- Carries a small motor's torque into a gear train: 2.35 mN m at the current limit, 12,000 rpm, with frequent reversals.
- Datum: the motor's front face, on the shaft's axis.
- Shaft: 1.5 mm, ending at 3.3; knurled to 1.58 from 1.5 to 3.1. The motor's boss stands 0.8 high.
- Mating wheel: acetal, 45 teeth, module 0.3, 20°, shift -0.4, axis 8.1 away, face from 1.95 to 3.05. Reduction 5:1.
- The pinion turns in a fixed hole 4.1 across, closed at 3.7.
- Made 100,000 times a year, and never replaced in service.

A reduction of 5 against 45 teeth means a pinion with 9 teeth, and that is tiny: 3.5 mm over the tips, with about 0.33 mm of wall between root and bore. Plastic would creep and let go of the shaft. Free-cutting brass holds the press on the knurl and suits an acetal wheel.

The blank is turned, drilled and parted from bar in one chucking, so the bore is true to the outside, then hobbed. A profile shift of +0.4 thickens the roots and matches the wheel's -0.4 at 8.1 mm centres.

It is 1.8 mm long, from the knurl's start to the shaft's end, and overlaps the wheel's face by 0.45 mm below and 0.25 mm above. The bore is 1.5 mm, with a 0.1 mm chamfer at the lower end to start it on the shaft.

The part in CadQuery (millimetres):

```python
"""Motor pinion; z = 0 is its lower end, 1.5 above the motor's front face."""

from math import acos, cos, pi, radians, sin, tan
import cadquery as cq

stage_1 = dict(module=0.3, pinion=9, pinion_shift=0.4, pressure_angle=20, addendum=1, pinion_thin=0)  # contact ratio 1.39
flank_depth = 0.82  # share of the addendum below which the flanks run into a fully rounded root
pinion_h = 1.8
pinion_bore = 1.5
pinion_chamfer = 0.1


def polar(r, angle):
    return (r * cos(angle), r * sin(angle))


def teeth(stage, count, shift, thin):
    """An involute spur gear's section, each root one arc that runs smoothly into both flanks; one tooth points along +x."""
    module, addendum = stage["module"], stage["addendum"]
    alpha, pitch_r, gap = radians(stage["pressure_angle"]), module * count / 2, pi / count
    base_r, tip_r = pitch_r * cos(alpha), pitch_r + module * (shift + addendum)
    form_r = pitch_r + module * (shift - flank_depth * addendum)
    start_r = max(base_r, form_r)

    def half(r):
        roll = acos(min(base_r / r, 1))
        return (pi / 2 + 2 * shift * tan(alpha) - thin) / count + tan(alpha) - alpha - tan(roll) + roll

    opening = gap - half(start_r)
    lean = opening + acos(base_r / start_r)
    root_r = form_r * (cos(opening) - sin(opening) * (1 - sin(lean)) / cos(lean))
    mid_r = start_r + 0.4 * (tip_r - start_r)

    section = cq.Workplane("XY").moveTo(*polar(form_r, -half(start_r)))
    for k in range(count):
        at = 2 * gap * k
        if start_r > form_r:
            section = section.lineTo(*polar(start_r, at - half(start_r)))
        section = (
            section
            .threePointArc(polar(mid_r, at - half(mid_r)), polar(tip_r, at - half(tip_r)))
            .threePointArc(polar(tip_r, at), polar(tip_r, at + half(tip_r)))
            .threePointArc(polar(mid_r, at + half(mid_r)), polar(start_r, at + half(start_r)))
        )
        if start_r > form_r:
            section = section.lineTo(*polar(form_r, at + half(start_r)))
        section = section.threePointArc(polar(root_r, at + gap), polar(form_r, at + gap + opening))
    return section.close()


def make_motor_pinion():
    return (
        teeth(stage_1, stage_1["pinion"], stage_1["pinion_shift"], stage_1["pinion_thin"])
        .extrude(pinion_h)
        .faces(">Z").workplane(origin=(0, 0, 0))
        .hole(pinion_bore)
        # lead-in at the lower end of the bore
        .edges(cq.selectors.NearestToPointSelector((0, 0, 0)))
        .chamfer(pinion_chamfer)
    )


result = make_motor_pinion()
```
